On the right of this analyser a buffer bottle stands in the open, and a pump sits above it, indoors. The lower right cover has to leave the bottle's place open, close the space under the pump, and pull off to the right.

Datum: x right from the middle, y rearward from the front base screw, z from the base plate's top.

- Bottle: 56 square, 122 high, standing at z 10, centred on x 127, y 37. It is lifted 32 mm over a tray's rim and taken out sideways.
- Above it, inside: a leak tray whose spout ends at z 221. Two suction tubes of 1.6 mm drop at x 122, y 43; two 8 mm drain hoses at x 78, y 38 and 68.
- M4 screws from the base: 44, 0; 146, 173; 120, 311. From the upper cover, at z 259.65: 134, 173; 106, 293; 130, 31.
- Front panel covers x 0 to 45. Rear panel: edge x 100, inner face y 333.
- Bulkhead: front face y 127.

Quantity: 40 a year. Buffer will be spilt on it.

The bottle decides the height of the overhang. Lifted by 32 mm, its top is at z 164; the overhang's underside is at about 170 there, so the bottle comes out with some 6 mm to spare. Above that the cover closes round the pump's leak tray, with a 4 mm floor.

That floor has three holes: one of 8 mm for both suction tubes, straight above the bottle, and two of 9 mm for the drain hoses. They are plain holes, so tubes and hoses are pulled up and out before the cover is drawn off. Leaks end up in view, beside the bottle.

A closed bay under a hollow overhang is awkward to mould and simple to sinter, so the part is PA12, 4 mm thick, painted against buffer. The overhang's underside runs into the bay's walls with a radius of 10 mm, which is easy to wipe.

Six tapered lugs take M4 inserts. One of them, at x 130, y 31, ties the overhang's front to the upper cover, 142 mm ahead of the next screw on that side.

The part in CadQuery (millimetres):

```python
"""Right body. The origin lies in the middle, 143 behind the front base screw and 18.35 below the base plate's top:
y here is the brief's y less 143, and z here is the brief's z plus 18.35."""

import math
import cadquery as cq

WALL = 4
GAP = 0.5  # between two covers
DRAFT = math.tan(math.radians(1))  # the bays widen outward
HALF_WIDTH, SIDE_R, WIDEST_Y = 165, 1150, -85  # the side walls bow in plan
REAR_Y, REAR_R = 212, 370  # so does the rear wall
FRONT_R, CROWN_R, CROWN_RUN = 1250, 540, 550  # bow of the front and crown of the top, across the width; the crown doubles in this run rearward
PROFILE = [(-156, -20), (-160, 70), (-163, 160), (-164, 230), (-162, 290), (-156, 338), (-146, 370), (-130, 396), (-114, 412),
           (-99, 420), (-75, 424), (-20, 426), (60, 424), (140, 418), (230, 406)]  # front and top in the middle, (y, z)
SHOULDER_R, EDGE_R = 18, 4
CHEEK_X, BAY_Y, BAY_R = 57, -22, 15  # the bottle bay beside the column
OVERHANG_Z, OVERHANG_R = 189, 10
SEAM_Z = 278
FASCIA_Y = -176.5
FOOT_H = 12
BASE_T = 6.35
BASE_Z = FOOT_H + BASE_T
BODY_BOSSES = [(146, 30), (120, 168), (44, -143)]
SEAM_LUGS = [(134, 30), (106, 150), (130, -112)]
LUG_R = 6
LUG_T = 4
NOTCH_HALF = 39  # the column's front is open behind the fascia
BACK_Y = 190
BACK_HALF = 100
SPOUT_Y = -105
HOSE_X = 78
HOSE_D = 8
PUMP_SPOUT_Y = -75
TUBE_WAY, TUBE_WAY_D = (122, -100), 8  # in the overhang's floor, above the bottle


def block(x, y, z):
    """A box between three pairs of limits."""
    return cq.Workplane("XY", origin=(x[0], y[0], z[0])).box(x[1] - x[0], y[1] - y[0], z[1] - z[0], centered=False)


def side_x(y, inset=0):
    """Half the housing's width at y."""
    return HALF_WIDTH - SIDE_R + math.sqrt((SIDE_R - inset) ** 2 - (y - WIDEST_Y) ** 2)


def plan(inset, z):
    """The housing seen from above, running out past its front."""
    front_y = FASCIA_Y - 10
    front_x = side_x(front_y, inset)
    # rear corner, where the side's circle meets the rear's
    side_r, rear_r = SIDE_R - inset, REAR_R - inset
    dx, dy = SIDE_R - HALF_WIDTH, REAR_Y - REAR_R - WIDEST_Y
    d = math.hypot(dx, dy)
    along = (side_r**2 - rear_r**2 + d**2) / (2 * d)
    across = math.sqrt(side_r**2 - along**2)
    rear_x = HALF_WIDTH - SIDE_R + (along * dx - across * dy) / d
    rear_y = WIDEST_Y + (along * dy + across * dx) / d
    return (
        cq.Workplane("XY", origin=(0, 0, z))
        .moveTo(-front_x, front_y)
        .lineTo(front_x, front_y)
        .threePointArc((HALF_WIDTH - inset, WIDEST_Y), (rear_x, rear_y))
        .threePointArc((0, REAR_Y - inset), (-rear_x, rear_y))
        .threePointArc((inset - HALF_WIDTH, WIDEST_Y), (-front_x, front_y))
        .close()
    )


def dome(wall):
    """Front and top: one profile, carried across the width along the bow and the crown."""
    curve = cq.Edge.makeSpline([cq.Vector(y, z, 0) for y, z in PROFILE])
    points = [curve.positionAt(k / 48) + curve.tangentAt(k / 48).cross(cq.Vector(0, 0, 1)) * wall for k in range(49)]
    sections = []
    for x in (-180, 0, 180):
        moved = [
            cq.Vector(x, p.x + x * x / (2 * FRONT_R), p.y - x * x / (2 * CROWN_R) * (1 + (p.x - BAY_Y) / CROWN_RUN))
            for p in points
        ]
        corner = cq.Vector(x, moved[-1].y, moved[0].z)
        sections.append(
            cq.Wire.assembleEdges(
                [cq.Edge.makeSpline(moved), cq.Edge.makeLine(moved[-1], corner), cq.Edge.makeLine(corner, moved[0])]
            )
        )
    return cq.Solid.makeLoft(sections)


def bay_y(x):
    """The bay's rear wall."""
    return BAY_Y - (HALF_WIDTH - x) * DRAFT


def bay(wall, top):
    """The room beside the column, grown by wall."""
    cheek = CHEEK_X - wall
    below = (
        cq.Workplane("XZ")
        .polyline([(0, -1), (230, -1), (230, top + (230 - HALF_WIDTH) * DRAFT), (0, top - HALF_WIDTH * DRAFT)])
        .close()
        .extrude(300, both=True)
    )
    return (
        cq.Workplane("XY")
        .polyline([(cheek, -220), (220, -220), (220, bay_y(220) + wall), (cheek, bay_y(cheek) + wall)])
        .close()
        .extrude(top + 10)
        .edges(cq.selectors.NearestToPointSelector((cheek, bay_y(cheek) + wall, (top + 10) / 2)))
        .fillet(BAY_R + wall)
        .intersect(below)
        .faces(">Z")
        .edges()
        .filter(lambda e: e.Center().x < 200 and e.Center().y > -200)
        .fillet(OVERHANG_R + wall)
    )


def skin(wall):
    """The housing as one solid, or with wall the room inside it."""
    body = (
        plan(wall, BASE_Z - bool(wall))
        .extrude(440)
        .intersect(dome(wall))
        .edges()
        .filter(lambda e: e.geomType() != "LINE" and abs(e.Center().x) > 100 and e.Center().z > BASE_Z + 1)
        .fillet(SHOULDER_R - wall)
    )
    if not wall:
        body = body.faces(">Y").edges().filter(lambda e: e.Center().z > BASE_Z + 1).fillet(EDGE_R)
    return body.cut(bay(wall, OVERHANG_Z + wall))


def lug(x, y, z, way):
    """A tapered lug with its screw hole, from the wall inward."""
    root = CHEEK_X - 1 if x < CHEEK_X else side_x(y) + 1
    hole = cq.Workplane("XY", origin=(x, y, z)).circle(5 / 2).extrude(way * (LUG_T + 1))
    return (
        cq.Workplane("YZ", origin=(x - LUG_R, y, z))
        .moveTo(0, way * LUG_T / 2)
        .rect(2 * LUG_R, LUG_T)
        .workplane(offset=root - x + LUG_R)
        .moveTo(0, way * (LUG_T + 0.5) / 2)
        .rect(2 * (LUG_R + 1), LUG_T + 0.5)
        .loft(combine=True)
        .cut(hole)
    )


# The body below the seam, from the fascia round to the rear panel. It draws off sideways for service.
body = (
    skin(0)
    .cut(skin(WALL))
    .intersect(block((NOTCH_HALF, HALF_WIDTH + 5), (FASCIA_Y, REAR_Y + 1), (0, SEAM_Z - GAP)))
    .cut(block((0, BACK_HALF - WALL), (BACK_Y, REAR_Y + 1), (0, SEAM_Z)))
)

room = plan(1, 0).extrude(SEAM_Z + 1)
for places, z, way in ((SEAM_LUGS, SEAM_Z, -1), (BODY_BOSSES, BASE_Z, 1)):
    for x, y in places:
        body = body.union(lug(x, y, z, way).intersect(room))

overhang = cq.Workplane("XY", origin=(0, 0, OVERHANG_Z - 2))
body = body.cut(overhang.pushPoints([TUBE_WAY]).circle(TUBE_WAY_D / 2).extrude(2 * WALL))  # for the suction tubes
body = body.cut(
    overhang.pushPoints([(HOSE_X, SPOUT_Y), (HOSE_X, PUMP_SPOUT_Y)]).circle((HOSE_D + 1) / 2).extrude(2 * WALL)
)  # for the hoses of drip tray and pump tray

result = body
```
